The head holds the valves and passages of a three-plunger washer pump. Datum: joint face y = 0, +y away from the plungers; x, z from the shaft's axis, z up.

- Plungers, 12 mm, at (8.4, ±14.5), (−16.75, 0); tips reach y = 16.6. Seals 12 × 20 × 5, backed by 22.9 mm rings standing 2.4 mm into the head.
- Seven check valves, 10.9 × 11.4 mm, in 10 mm glands: three inlets under circlips, three outlets under M12 × 1 plugs, one before the hose.
- Manifold at y = 40: 9.6 mm nipples on the plunger axes and at (8.4, 40); M4 screws at (−6.5, ±17).
- M6 screws at (18.5, ±31.7), (−28, ±23.5); heads at y = 23.5.
- Outlet tube M18 × 1, upward, mouth at x = 30, y = 12, z = 75.8. In the same bore, from z = 50.9 up, a 10.9 mm venturi that draws in the detergent.
- Relief cartridge M17 × 1 along x, from x = −21.7, y = 12, z = 42.5; switch-box pins there.
- Detergent valve M8 × 1 at x = 30, y = 33, z = 57.
- 14.5 MPa, 21 million strokes; 22 MPa proof. Hand-carried. 100,000 yearly.

A hand-carried pump and this volume point to die-cast aluminium A380, with machined bores.

Each stroke pushes the head off with 14.5 × 314 mm² = 4.6 kN. The lower and the side cylinder therefore stand in 25 mm collars with 8 mm webs to their screws, and ribs tie all three cylinders together. The outlet braces the third.

The outlet valves lie side by side in wells that open on one pad. A single 5 mm gallery, drilled down through the outlet bore, cuts into all three wells, so it needs no plug of its own. The outlet ports, 4 mm, are drilled through the wells.

The thinnest outer wall is 1.55 mm, just behind the plugs' O-rings: 22 × 12.3 / (2 × 1.55) = 87 MPa at proof, against a yield near 160. Lead-ins open the bores to more than the O-rings' size, so the rings aren't cut. The relief cartridge's barrel crosses to the outlet and ends in a block with the two pin holes.

The part in CadQuery (millimetres):

```python
"""Pump head. The joint face, y = 0 in the brief, lies at y = 79 here; x and z are the brief's."""

import cadquery as cq
from math import atan2, cos, degrees, dist, radians, sin, tan

DRAFT = 1.5
RING_LEAD, WIDE_LEAD, SHORT_LEAD = (0.7, 20), (1, 20), (0.6, 30)  # lead-ins that open a bore to over its O-ring's size: (wider by, angle to the axis)
STOCK = 0.4  # on the joint face, which is machined
RIM_R = 35
SCREWS = [(x, side * z) for x, z in ((18.5, 31.7), (-28, 23.5)) for side in (1, -1)]
LUG_R = 6
PLUNGER_CIRCLE, PLUNGER_ANGLES = 33.5, (60, 180, 300)
PLUNGERS = [(PLUNGER_CIRCLE / 2 * cos(radians(a)), PLUNGER_CIRCLE / 2 * sin(radians(a))) for a in PLUNGER_ANGLES]
JOINT_Y = 79
TOWER_R = 13.3
WEB_T = 7
RING_D = 23
RING_T = 4
RING_SUNK = 1.5
SCREW_HOLE = 6.4
HEAD_Y, OUTLET_X, BARREL_Z = 91, 30, 42.5  # the plane of outlet and cross barrel, and their axes
SOCKET_TOP, SCREW_SEAT_Y = 75.8, 102.5
OUTLET = [(2, -15), (11.4, -14.5, 2), (11.8, 26.5, 1), (16.4, 28.5, 2), (16.4, 47.3, 2), (18.8, 49.5, 2), (19, 55, 1.5), (23.6, 57, 2.5), (24.2, SOCKET_TOP, 0.8)]
BLOCK_X, BLOCK_W, BLOCK_T, BLOCK_H, BLOCK_CORNER = -21.7, 8.6, 22.6, 26.6, (5, 1.8)
BARREL_D, COVE_R, COVE_Z = 21.4, 4, 30.4
BARREL = [(BARREL_D, BLOCK_X + 2), (BARREL_D, 15.8, 2), (14, 16.1, 0.8), (14, OUTLET_X)]
PIN_X, PIN_PITCH, PIN_D = -17.7, 17, 3  # holes for the U-pin of the washer's switch box
GUSSET, GUSSET_T = [(-3, 52), (19, 65.3)], 3
WELL_Y, WELL_RISE, PAD_X, PAD_T, PAD_R, NECK_R = 97, 4.5, 40.5, 2.2, 8.8, 7.7  # pad of the valve plugs
VALVE_BLOCK, PLATE_T, BYPASS_RIB_H = (14, 38.8), 5, 6.5
WELLS = [z + WELL_RISE for _, z in PLUNGERS]
CYLINDER_R, REAR_Y, RETURN_R = 9.5, 119, 7.3
DECK_R, DECK_WEB, DECK_BLEND, FOOT_BLEND = 12.6, 8, 3, 2.5  # the deck carries each stroke's load from the cylinders' feet to the screws
CYLINDER = [(2 * CYLINDER_R + 0.6, HEAD_Y), (2 * CYLINDER_R - 0.6, REAR_Y, 2)]
FOOTED = [*[(2 * (CYLINDER_R + FOOT_BLEND), y) for y in (HEAD_Y, SCREW_SEAT_Y)], (2 * CYLINDER_R, SCREW_SEAT_Y, FOOT_BLEND), CYLINDER[-1]]  # a cylinder that stands on the deck
TIES = [*[(k - 1, k, JOINT_Y - STOCK) for k in range(3)], (1, 2, SCREW_SEAT_Y)]  # ribs between two cylinders, and the y at which they end
RETURN_CORE = [(7.6, 104), (8.2, REAR_Y)]
PORTS = [*PLUNGERS, (PLUNGERS[0][0], 40)]  # sockets of the inlet manifold: three cylinders and the bypass
MANIFOLD_SCREWS, MANIFOLD_BOSS_D = [(-6.5, 17), (-6.5, -17)], 8.6
SOAP_Z, SOAP_BOSS_D, SOAP_Y = 57, 13, 112
VALVE_D = 11
VALVE_L = 11.4
GLAND_D = 10
GLAND_L = 2.5
WATER_SEAL_D = 20
INLET_FLOOR_Y, NRV_Z, SUCTION_Z, END_PLAY = 111.5, 39.5, 55.7, 0.3


def valve_bore(depth):
    """The last two steps of a bore that takes a check valve."""
    return [(VALVE_D, depth - GLAND_L), (GLAND_D, depth, RING_LEAD)]


CLIP_DEPTH = INLET_FLOOR_Y - VALVE_L - 0.2 - JOINT_Y
CLIP_GROOVE = (12.5, CLIP_DEPTH - 1.1, CLIP_DEPTH)  # DIN 472 circlip 12, which keeps an inlet valve in
PLUNGER_BORE = [(RING_D, RING_T - RING_SUNK), (WATER_SEAL_D, RING_T - RING_SUNK + 6, RING_LEAD), (12.5, CLIP_GROOVE[1] - 1.2), (12, CLIP_DEPTH), *valve_bore(INLET_FLOOR_Y - JOINT_Y)]
FINE = 1  # pitch of the threads in the head
PLUG_L, PLUG_THREAD = 8, 12
WELL_BORE = [(12.3, 2.4, RING_LEAD), (PLUG_THREAD, PLUG_L + 1.5), *valve_bore(PLUG_L + VALVE_L + END_PLAY)]
TUBE_THREAD, TUBE_SPIGOT = 18, 12.5
OUTLET_BORE = [(18.8, 3.5, WIDE_LEAD), (TUBE_THREAD, TUBE_SPIGOT + 1.5), (TUBE_THREAD - FINE, TUBE_SPIGOT + 3), (13, SOCKET_TOP - SUCTION_Z),
               (VALVE_D, SOCKET_TOP - NRV_Z - GLAND_L, RING_LEAD), (GLAND_D, SOCKET_TOP - NRV_Z, RING_LEAD)]
GUIDE_THREAD, UNLOADER_DEPTH, PILOT_END, RETURN_Z = 17, 35, 43.7, 26
UNLOADER_BORE = [(17.5, 7.5), (GUIDE_THREAD, 17), (GUIDE_THREAD - FINE, 18.7), (15, 28.3, RING_LEAD), (14, UNLOADER_DEPTH, RING_LEAD)]
PILOT_BORE = [(5.6, 40.5, SHORT_LEAD), (5.4, 41), (4.6, PILOT_END)]  # holds the O-ring of the relief cartridge's pilot, and stands clear of the pilot itself
BARB_THREAD, BARB_SPIGOT = 8, 8.5
SOAP_BORE = [(8.4, 2, SHORT_LEAD), (BARB_THREAD, BARB_SPIGOT + 1.5), (7, BARB_SPIGOT + 3.2)]
PORT_BORE, MANIFOLD_TAP = [(10, 5, RING_LEAD)], [(4, 11), (3.3, 14)]
PRESSURE_D, PORT_D, RETURN_D, BYPASS_D, SENSE_RISE = 5, 4, 3.5, 2, 1.2
BYPASS = [(3.2, -4.2), (1.5, -5.9)]  # y and z from the barrel's axis at both ends of the drilling, which passes between a screw and the pilot
VALVE_BORE = 5
VENTURI_PORT_D = 1.5
X, Y, Z = cq.Vector(1, 0, 0), cq.Vector(0, 1, 0), cq.Vector(0, 0, 1)


def facing(point, way):
    """The place at a point whose z runs along way."""
    return cq.Location(cq.Plane(cq.Vector(*point), xDir=Y if way.x else X, normal=way))


def across(y):
    """The plane across the shaft at y, seen from the plungers' side: x to the right, z up."""
    return cq.Workplane("XZ", origin=(0, y, 0))


def slanted(start, end, d):
    """The drilling from one point to another."""
    run = cq.Vector(*end) - cq.Vector(*start)
    return start, run.normalized(), d, run.Length


PLUNGER_MOUTHS = [facing((x, JOINT_Y, z), Y) for x, z in PLUNGERS]
WELL_MOUTHS = [facing((PAD_X, WELL_Y, z), -X) for z in WELLS]
OUTLET_MOUTH = facing((OUTLET_X, HEAD_Y, SOCKET_TOP), -Z)
UNLOADER_MOUTH = facing((BLOCK_X, HEAD_Y, BARREL_Z), X)
SOAP_MOUTH = facing((OUTLET_X, SOAP_Y, SOAP_Z), -Y)
PORT_MOUTHS = [facing((x, REAR_Y, z), -Y) for x, z in PORTS]
SCREW_MOUTHS = [facing((x, REAR_Y, z), -Y) for x, z in MANIFOLD_SCREWS]
WELL_FLOOR_X, UNLOADER_FLOOR_X = PAD_X - WELL_BORE[-1][1], BLOCK_X + UNLOADER_DEPTH
DRILLINGS = [*[((x, INLET_FLOOR_Y, z), Y, VALVE_BORE, REAR_Y - INLET_FLOOR_Y) for x, z in PLUNGERS],  # inlet ports
             *[((WELL_FLOOR_X, WELL_Y, z), -X, PORT_D, WELL_FLOOR_X - x) for (x, _), z in zip(PLUNGERS, WELLS)],  # outlet ports
             ((OUTLET_X, HEAD_Y, NRV_Z), -Z, PRESSURE_D, NRV_Z - WELLS[2]),  # pressure gallery
             slanted(*[(x, HEAD_Y + y, BARREL_Z + z) for x, (y, z) in zip((UNLOADER_FLOOR_X, OUTLET_X), BYPASS)], BYPASS_D),  # gallery to bypass seat
             ((BLOCK_X + PILOT_END, HEAD_Y, BARREL_Z + SENSE_RISE), X, BYPASS_D, OUTLET_X - BLOCK_X - PILOT_END - 4),  # hose pressure on the pilot
             ((OUTLET_X + 2.3, SOAP_Y - SOAP_BORE[-1][1], SOAP_Z), -Y, VENTURI_PORT_D, 4),  # detergent
             slanted((PORTS[3][0] - 2, RETURN_CORE[0][1], PORTS[3][1]), (BLOCK_X + RETURN_Z, HEAD_Y + 6, PORTS[3][1]), RETURN_D)]  # bypass to inlet
PIN_HOLES = [((PIN_X, HEAD_Y - BLOCK_T / 2 - 0.1, BARREL_Z + side * PIN_PITCH / 2), Y, PIN_D, BLOCK_T + 2) for side in (1, -1)]


def polygon(*points):
    """The sketch of a polygon."""
    return cq.Sketch().polygon([*points, points[0]])


def turned(outline, place):
    """A body of revolution about the z of its place; a third number in a point of the outline rounds that corner."""
    section = polygon((0, outline[0][1]), *[(d / 2, z) for d, z, *_ in outline], (0, outline[-1][1]))
    for d, z, radius in [point for point in outline if len(point) == 3]:
        section = section.reset().vertices(cq.selectors.NearestToPointSelector((d / 2, z, 0))).fillet(radius)
    body = cq.Workplane("XZ").placeSketch(section.reset()).revolve(360, (0, 0, 0), (0, 1, 0))
    return cq.Workplane(obj=body.val().moved(place))


def wall(bore):
    """The outline of a stepped bore, from its mouth along z."""
    outline, start = [], 0
    for d, depth, *lead in bore:
        wider, angle = lead[0] if lead else (0, 90)
        outline += [(d + wider, start)] * len(lead) + [(d, start + wider / 2 / tan(radians(angle))), (d, depth)]
        start = depth
    return outline


def stepped(bore, mouth):
    """The room of a stepped bore."""
    outline = wall(bore)
    return turned([(outline[0][0], -1), *outline], mouth)


def drilled(start, way, d, depth):
    """The room of a drilled hole with its point."""
    place = cq.Location(cq.Plane(cq.Vector(*start), normal=way))
    return turned([(d, -0.5), (d, depth), (0.01, depth + 0.3 * d)], place)


def drafted(profile, amount, taper, both=False):
    """A body that stands on the faces of a profile in the plane of the outlet, and narrows away from it."""
    place = cq.Location(across(HEAD_Y).plane)
    body = cq.Workplane()
    for face in profile:
        foot = face.outerWire()
        top = foot.offset2D(-abs(amount) * tan(radians(taper)), "intersection")[0]
        for height in (amount, -amount) if both else (amount,):
            body = body.union(cq.Workplane(obj=cq.Solid.makeLoft([foot, top.translate(cq.Vector(0, 0, height))]).moved(place)))
    return body


def discs(centres, radius):
    """Thin discs, with their tops at z = 0."""
    return cq.Workplane().pushPoints(centres).circle(radius).extrude(-1)


def slot(start, end, width):
    """A thin plate with round ends about two centres, with its top at z = 0."""
    middle = ((start[0] + end[0]) / 2, (start[1] + end[1]) / 2)
    angle = degrees(atan2(end[1] - start[1], end[0] - start[0]))
    return cq.Workplane().pushPoints([middle]).slot2D(dist(start, end) + width, width, angle).extrude(-1)


def webs(width, screws=SCREWS):
    """A web from each screw to the nearest plunger."""
    plate = cq.Workplane()
    for screw in screws:
        nearest = min(PLUNGERS, key=lambda place: dist(place, screw))
        plate = plate.union(slot(nearest, screw, width))
    return plate


def towers():
    """The outline of the joint face."""
    return discs(PLUNGERS, TOWER_R).union(discs(SCREWS, LUG_R - 0.3)).union(webs(WEB_T)).faces(">Z")


def deck():
    """Collars round the two cylinders that the outlet doesn't brace, and blended webs from them to their screws."""
    plate = discs(PLUNGERS[1:], DECK_R).union(discs(SCREWS[1:], LUG_R - 0.3)).union(webs(DECK_WEB, SCREWS[1:]))
    return (
        plate.edges("|Z")
        .filter(lambda e: LUG_R < min(dist((e.Center().x, e.Center().y), screw) for screw in SCREWS) < 16)  # where webs meet collars
        .fillet(DECK_BLEND)
        .faces(">Z")
    )


def head_casting():
    casting = turned(OUTLET, facing((OUTLET_X, HEAD_Y, 0), Z)).union(turned(BARREL, facing((0, HEAD_Y, BARREL_Z), X)))
    casting = casting.edges("%BSPLINE").fillet(1)

    # block at the barrel's end
    block = cq.Sketch().push([(BLOCK_X + BLOCK_W / 2, BARREL_Z)]).rect(BLOCK_W, BLOCK_H).reset().vertices().fillet(1)
    w, h = BLOCK_T / 2, BLOCK_H / 2 + 0.1
    a, b = BLOCK_CORNER
    end = (
        cq.Workplane("YZ", origin=(BLOCK_X - 1, HEAD_Y, BARREL_Z))
        .polyline([(w - a, h), (a - w, h), (-w, h - b), (-w, b - h), (a - w, -h), (w - a, -h), (w, b - h), (w, h - b)])
        .close()
        .extrude(BLOCK_W + 2)
    )
    casting = casting.union(drafted(block, BLOCK_T / 2, 1, both=True).intersect(end))

    # gusset
    gusset = polygon(GUSSET[0], (GUSSET[0][0], BARREL_Z), (OUTLET_X, BARREL_Z), (OUTLET_X, GUSSET[1][1]), GUSSET[1])
    casting = casting.union(drafted(gusset, GUSSET_T / 2, 5, both=True))

    # plate that ties the cylinders, barrels and screws together
    plate = polygon((BLOCK_X + 2, BARREL_Z), (BLOCK_X + 2, SCREWS[2][1] + 3), SCREWS[2], SCREWS[3], SCREWS[1], (OUTLET_X, WELLS[2]), (OUTLET_X, BARREL_Z))
    casting = casting.union(drafted(plate, PLATE_T / 2, 3, both=True))

    # the barrel blends into the body
    cove = (
        polygon((HEAD_Y, BARREL_Z), (HEAD_Y - BARREL_D / 2 + 1, BARREL_Z - 2), (HEAD_Y - BARREL_D / 2, COVE_Z + 0.5), (HEAD_Y, COVE_Z))
        .push([(HEAD_Y - BARREL_D / 2 - 0.7, COVE_Z + COVE_R + 1.5)])
        .circle(COVE_R, mode="s")
        .reset()
    )
    casting = casting.union(cq.Workplane("YZ", origin=(BLOCK_X + 2, 0, 0)).placeSketch(cove).extrude(SCREWS[0][0] - BLOCK_X - 6))

    casting = casting.union(drafted(towers(), HEAD_Y - JOINT_Y + STOCK, 1))
    casting = casting.union(drafted(towers(), -(PLATE_T / 2 + 0.5), 3))
    casting = casting.union(drafted(webs(WEB_T - 2).faces(">Z"), HEAD_Y - SCREW_SEAT_Y + 0.5, DRAFT))
    for x, z in SCREWS:
        casting = casting.union(turned([(2 * LUG_R - 0.9, HEAD_Y), (2 * LUG_R - 1.4, SCREW_SEAT_Y)], facing((x, 0, z), Y)))
    casting = casting.union(drafted(deck(), HEAD_Y - SCREW_SEAT_Y, DRAFT))
    for a, b, end in TIES:
        casting = casting.union(drafted(slot(PLUNGERS[a], PLUNGERS[b], WEB_T).faces(">Z"), HEAD_Y - end, DRAFT))
    for (x, z), outline in zip(PLUNGERS, (CYLINDER, FOOTED, FOOTED)):  # cylinders
        casting = casting.union(turned(outline, facing((x, 0, z), Y)))
    for (x, _), z in zip(PLUNGERS, WELLS):  # ribs over the outlet ports
        rib_end = VALVE_BLOCK[0] + 1
        rib = cq.Sketch().push([((x + rib_end) / 2, z)]).rect(rib_end - x, PORT_D + 5)
        casting = casting.union(drafted(rib, HEAD_Y - SCREW_SEAT_Y, DRAFT))

    # rib over the bypass
    rib = cq.Sketch().push([((VALVE_BLOCK[0] + OUTLET_X) / 2, (WELLS[0] + BARREL_Z) / 2)]).rect(OUTLET_X - VALVE_BLOCK[0], BARREL_Z - WELLS[0])
    casting = casting.union(drafted(rib, -BYPASS_RIB_H, DRAFT))

    # valve block
    valves = cq.Sketch().push([(sum(VALVE_BLOCK) / 2, WELL_RISE)]).rect(VALVE_BLOCK[1] - VALVE_BLOCK[0], WELLS[0] - WELLS[2] + 2 * PAD_R - 1)
    valves = drafted(valves, HEAD_Y - WELL_Y - PAD_R + 0.5, DRAFT)
    casting = casting.union(valves.faces(">Y").edges(">Z or <Z").fillet(PAD_R - 2))

    # pad of the valve plugs, on its neck
    for radius, depth in ((PAD_R, PAD_T), (NECK_R, PAD_X - OUTLET_X)):
        pad = cq.Workplane("YZ", origin=(PAD_X, WELL_Y, WELL_RISE)).slot2D(WELLS[0] - WELLS[2] + 2 * radius, 2 * radius, 90).extrude(-depth)
        casting = casting.union(pad)

    place = facing((PORTS[3][0], 0, PORTS[3][1]), Y)
    casting = casting.union(turned([(2 * RETURN_R + 0.5, HEAD_Y), (2 * RETURN_R - 0.5, REAR_Y)], place).cut(turned(RETURN_CORE, place)))
    for (x, z), cylinder in zip(MANIFOLD_SCREWS, PLUNGERS[::2]):
        casting = casting.union(turned([(MANIFOLD_BOSS_D, HEAD_Y), (MANIFOLD_BOSS_D - 0.8, REAR_Y)], facing((x, 0, z), Y)))
        casting = casting.union(drafted(slot((x, z), cylinder, WEB_T - 2).faces(">Z"), HEAD_Y - REAR_Y + 3, 1))
    return casting.union(turned([(SOAP_BOSS_D + 1, HEAD_Y), (SOAP_BOSS_D, SOAP_Y)], facing((OUTLET_X, 0, SOAP_Z), Y)))


head = head_casting()
head = head.cut(across(JOINT_Y).circle(RIM_R + 2 * LUG_R).extrude(1))  # joint face
for mouths, bore in ((PLUNGER_MOUTHS, PLUNGER_BORE), (WELL_MOUTHS, WELL_BORE), ([OUTLET_MOUTH], OUTLET_BORE), ([UNLOADER_MOUTH], UNLOADER_BORE + PILOT_BORE),
                     ([SOAP_MOUTH], SOAP_BORE), (PORT_MOUTHS, PORT_BORE), (SCREW_MOUTHS, MANIFOLD_TAP)):
    for mouth in mouths:
        head = head.cut(stepped(bore, mouth))
for mouth in PLUNGER_MOUTHS:
    head = head.cut(turned([(CLIP_GROOVE[0], z) for z in CLIP_GROOVE[1:]], mouth))
for hole in DRILLINGS + PIN_HOLES:
    head = head.cut(drilled(*hole))
head = head.cut(across(SCREW_SEAT_Y).pushPoints(SCREWS).circle(SCREW_HOLE / 2).extrude(SCREW_SEAT_Y - JOINT_Y))

result = head
```
